On a microscope's focus knob, a clamped collar sets how high the stage may rise. From there the knob must still turn back 822° to lower the stage fully. A pin against the collar's own lug allows 340°. Two rings in series between knob and collar must add at least 250° each. Design that ring.

Zero is the knob's axis. The rings turn on a brass skirt 41.5 mm in diameter, and each has 2.6 mm of axial room. The pin that drives a ring is 2.5 across, sits at radius 25 and reaches 1.4 into the ring's level. The ring passes the push on to the next lug, 1.5 thick or more, at the same radius. Nothing may reach beyond radius 28.

A hand may force the stop with 2 N m, which is 80 N at the pin. They must turn freely under a light spring. 1,200 a year.

What counts is lost motion. The ring has one lug 6 wide. The arriving pin meets it on one side, goes round, and meets it on the other: 360° - 2 x asin(4.25/25) = 340°. Two rings and the collar give 1,021°, more than the 822 needed. With one ring it would be 681°, too little.

The ring's own pin is pressed into the same lug, at radius 25. So the 80 N pass straight from pin to pin, and the thin ring carries almost none of it. The pin's hole is 0.02 under size and is reamed after cutting.

The bore is 41.7, for 0.1 of play all round on the skirt. The ring is 2.5 thick, which leaves 0.1 of its axial room, and the lug ends at radius 27.25.

It is a flat shape, so it is laser cut from 304 sheet, with no die and no plating to wear off.

The model, in CadQuery:

```python
"""Idler ring. A pin meets its lug, and its own pin the next lug"""

import cadquery as cq

PRESS = 0.02
GEAR_PIN_D = 2.5
COLLAR_D = 46.7
LUG_R = 27.25
LUG_HALF = 3
IDLER_T = 2.5
IDLER_PLAY = 0.1
SKIRT_D = 41.5
LIMIT_R = 25


def lugged_ring(bore, thickness):
    lug = (
        cq.Workplane("XY")
        .center(LUG_R / 2, 0)
        .rect(LUG_R, 2 * LUG_HALF)
        .extrude(thickness)
        .edges("|Z and >X")
        .fillet(1)
    )
    return (
        cq.Workplane("XY")
        .circle(COLLAR_D / 2)
        .extrude(thickness)
        .union(lug)
        .faces(">Z")
        .workplane(origin=(0, 0, 0))
        .hole(bore)
    )


result = (
    lugged_ring(SKIRT_D + 2 * IDLER_PLAY, IDLER_T)
    .faces(">Z")
    .workplane(origin=(LIMIT_R, 0, 0))
    .hole(GEAR_PIN_D - PRESS)
)
```
